- The fixed half of a drone's rotor arm, from the hub to a folding hinge. Distances are from the hub's centre.
- Hub clamp: two split seats for 50 mm tube, each 12 mm wide, at 120 and 225. A 4 mm dowel enters from above and from below at 120.
- Hinge: a closed sleeve of 49.85 mm bore from 535 to 592.5, where it has a floor. M4 screws enter from above and below at 560.
- The rotor lifts 320 N at 1,130.
- A 12 mm power lead with a 13 x 24 mm plug passes through. A rubber disc that holds it goes into the hub end, at about 111.
- The rotor must stand upright, so hub and hinge mustn't be twisted against each other.
- 600 yearly.

Bending decides the wall. At the clamp's outer face, 231 mm out, the moment is 320 N x 0.899 m = 288 N m. A 50 x 1.5 mm tube in 6061-T6 sees 107 MPa, well under half its yield strength, and its 47 mm bore passes the plug easily.

It is sawn to 482.5 mm, from 110 mm out to the sleeve's floor. The split clamp takes drawn tube as it comes. The closed sleeve doesn't, so the last 58.5 mm are ground to 49.8 mm, which leaves 0.05 mm of play.

Two cross holes of 4.1 mm set the angle. Both are drilled in one jig, in one plane, so hub and hinge line up. The hub's hole is at the inner seat, where the tube is hardly bent. Short dowels and screws enter from each side and leave the bore free for the lead.

CAD program (CadQuery, mm):

```python
"""Inner tube. Along z from the hub end; its x is upright in the arm. The root's dowels stand where the tube is least bent, in one plane with the hinge's screws."""

import cadquery as cq

SKIM, SKIM_PAST = 0.2, 1  # drawn tube is ground to size where it enters a closed sleeve, and a little further
CLOCK_HOLE = 4.1  # round a 4 mm pin or screw that sets a tube's angle
CLAMP_RS = (120, 225)
TUBE_D, TUBE_WALL, TUBE_START, FOLD_R = 50, 1.5, 110, 600
SLEEVE_LEN = 65
FLANGE_T = 7.5
SLEEVE_SCREW = 40
INNER_TUBE_LEN = FOLD_R - FLANGE_T - TUBE_START
INNER_SEATS = [(FOLD_R - SLEEVE_LEN - SKIM_PAST - TUBE_START, INNER_TUBE_LEN)]


def skim(body, d, seats):
    """Grinds a tube's seats, which lie along z."""
    for start, end in seats:
        ring = (
            cq.Workplane("XY")
            .workplane(offset=start)
            .circle(d)
            .circle((d - SKIM) / 2)
            .extrude(end - start)
        )
        body = body.cut(ring)
    return body


def tube(d, wall, length):
    return cq.Workplane("XY").circle(d / 2).circle(d / 2 - wall).extrude(length)


INNER_TUBE_PINS = [r - TUBE_START for r in (CLAMP_RS[0], FOLD_R - SLEEVE_SCREW)]

arm = skim(tube(TUBE_D, TUBE_WALL, INNER_TUBE_LEN), TUBE_D, INNER_SEATS)
pins = (
    cq.Workplane("YZ")
    .pushPoints([(0, z) for z in INNER_TUBE_PINS])
    .circle(CLOCK_HOLE / 2)
    .extrude(TUBE_D, both=True)
)

result = arm.cut(pins)
```
